- Seals a sheet-metal connector box against the rear of a welding robot's cast base, and keeps grinding dust and oil out.
- Datum: centre of the base's mouth, which is 148 mm wide and 78 mm high with R10 corners, in a flat machined face.
- The box touches with two side flanges, flat from 84 to 100 mm either side of centre and 94 mm high, and with the bare 2 mm edges of its roof and floor, 45 to 47 mm above and below centre and 159 mm long. Seam sealer closes the four corners between edges and flanges.
- Four M5 screws pass at 93 mm to either side and 30 mm up and down.
- The box is drawn up until 1.2 mm remain between it and the base.
- Indoors, 0 to 45 °C; 1,500 a year.

The roof and floor press on this seal with edges only 2 mm wide, so it must be soft and must reach past them on both sides. I make it of NBR, which stands oil and grease, and cut it from sheet on a steel-rule die: a flat ring needs no mould.

The sheet is 1.5 mm thick. In the 1.2 mm gap it is squeezed by a fifth.

Outside it measures 200 x 98 mm: flush with the flange ends, and 2 mm beyond the roof and floor edges. The window is 150 x 80 mm, at least 1 mm clear of the mouth, so no rubber hangs where cables pass. That leaves strips 9 mm wide above and below. The 5.5 mm screw holes keep just over 4 mm of rubber to the outer edge.

The model, in CadQuery:

```python
"""Box gasket. The centre of the base's mouth lies at (-212, 0, 67); Z is up, and the box stands toward -X."""

import cadquery as cq

CLEARANCE = {3: 3.4, 4: 4.5, 5: 5.5, 6: 6.6, 8: 9, 10: 11}
TUNNEL_X = -212
BOX_W = 164
BOX_H = 94
BOX_Z = 67
BOX_FLANGE = 18
GASKET_T = 1.5
GASKET_RIM, GASKET_WINDOW = (BOX_W + 2 * BOX_FLANGE, BOX_H + 4, 3), (BOX_W - 14, BOX_H - 14, 8)
BOX_SCREWS = [(y, z) for y in (-93, 93) for z in (-30, 30)]


def oblong(width, height, radius):
    """A flat piece with rounded corners, from the base's mouth toward -X."""
    return (
        cq.Workplane("YZ", origin=(TUNNEL_X, 0, BOX_Z))
        .rect(width, height)
        .extrude(-GASKET_T)
        .edges("|X")
        .fillet(radius)
    )


rim = oblong(*GASKET_RIM)
window = oblong(*GASKET_WINDOW)

result = (
    rim.cut(window)
    .pushPoints(BOX_SCREWS)
    .circle(CLEARANCE[5] / 2)
    .cutBlind(-GASKET_T)
)
```
